A bracket on a syringe pump is locked by drawing its two side tabs together across a block. This shaft does the drawing; a knob on its end supplies the force.
- Tabs: 3 mm thick, outer faces 115.3 mm apart, each with a slot 4.3 mm wide along which the shaft shifts.
- Block between them: plain bore, 4.8 mm.
- Knob: M4 thread that begins 2.8 mm from the tab's face and ends at 11 mm; the space before it is 7.5 mm wide.
- Pull: 650 N.
- The shaft must not turn with the knob, and must stay in the block when the knob is taken off.
- The rear end should stand out little.
- 3,000 a year for two per pump.

Pull and length suit a 4 mm wire of 304 stainless, cold headed: the low dome, 9 mm across and 2.5 high, and the square neck form in the blow, with no bar cut away. The M4 thread is rolled.

The neck is 4 mm square and 2.5 mm long, a little less than the tab's thickness. In a 4.3 mm slot it slides but can't turn, so one hand is enough for the knob.

The shaft is 125 mm long under the head and reaches 9.7 mm past the far tab, which gives 6.9 mm of thread in the knob. A groove of 3.2 mm core, 0.3 mm beyond the tab, takes an E-clip that keeps the shaft in and hides in the knob's hollow. That groove is the weakest section: 650 N / 8.0 mm² = 81 MPa.

The part in FreeCAD (millimetres):

```python
"""Cross shaft."""

import math

import FreeCAD as App
import Part
from FreeCAD import Vector

HOLDER_W = 109
BRACKET_T = 3
BRACKET_Y = HOLDER_W / 2 + 0.15
SHAFT_D = 4
SHAFT_L = 125
NECK_L = 2.5
CLIP, CLIP_AT = (3.2, 0.6), 2 * (BRACKET_Y + BRACKET_T) + 0.3  # DIN 6799 clip that keeps the shaft in
SHAFT_HEAD = (9, 2.5)
DOME_RIM = 0.6


def ring(bore, outside, length, z):
    outer = Part.makeCylinder(outside / 2, length, Vector(0, 0, z))
    return outer.cut(Part.makeCylinder(bore / 2, length, Vector(0, 0, z)))


def dome(d, h):
    rise = h - DOME_RIM
    r = ((d / 2) ** 2 + rise ** 2) / (2 * rise)
    half = math.asin(d / 2 / r) / 2
    top = Vector(0, 0, h)
    rim = Vector(d / 2, 0, DOME_RIM)
    middle = Vector(r * math.sin(half), 0, h - r + r * math.cos(half))
    sides = Part.makePolygon([top, Vector(0, 0, 0), Vector(d / 2, 0, 0), rim])
    arc = Part.Arc(rim, middle, top).toShape()
    profile = Part.Face(Part.Wire(sides.Edges + [arc]))
    return profile.revolve(Vector(0, 0, 0), Vector(0, 0, 1), 360)


shaft = dome(*SHAFT_HEAD)
# runs in the slot, so the shaft can't turn
neck = Part.makeBox(SHAFT_D, SHAFT_D, NECK_L, Vector(-SHAFT_D / 2, -SHAFT_D / 2, -NECK_L))
shaft = shaft.fuse(neck).removeSplitter()
shaft = shaft.fuse(Part.makeCylinder(SHAFT_D / 2, SHAFT_L, Vector(0, 0, -SHAFT_L))).removeSplitter()
shaft = shaft.cut(ring(CLIP[0], 5, CLIP[1] + 0.05, -CLIP_AT - CLIP[1] - 0.05))

result = shaft
Part.show(result)
```
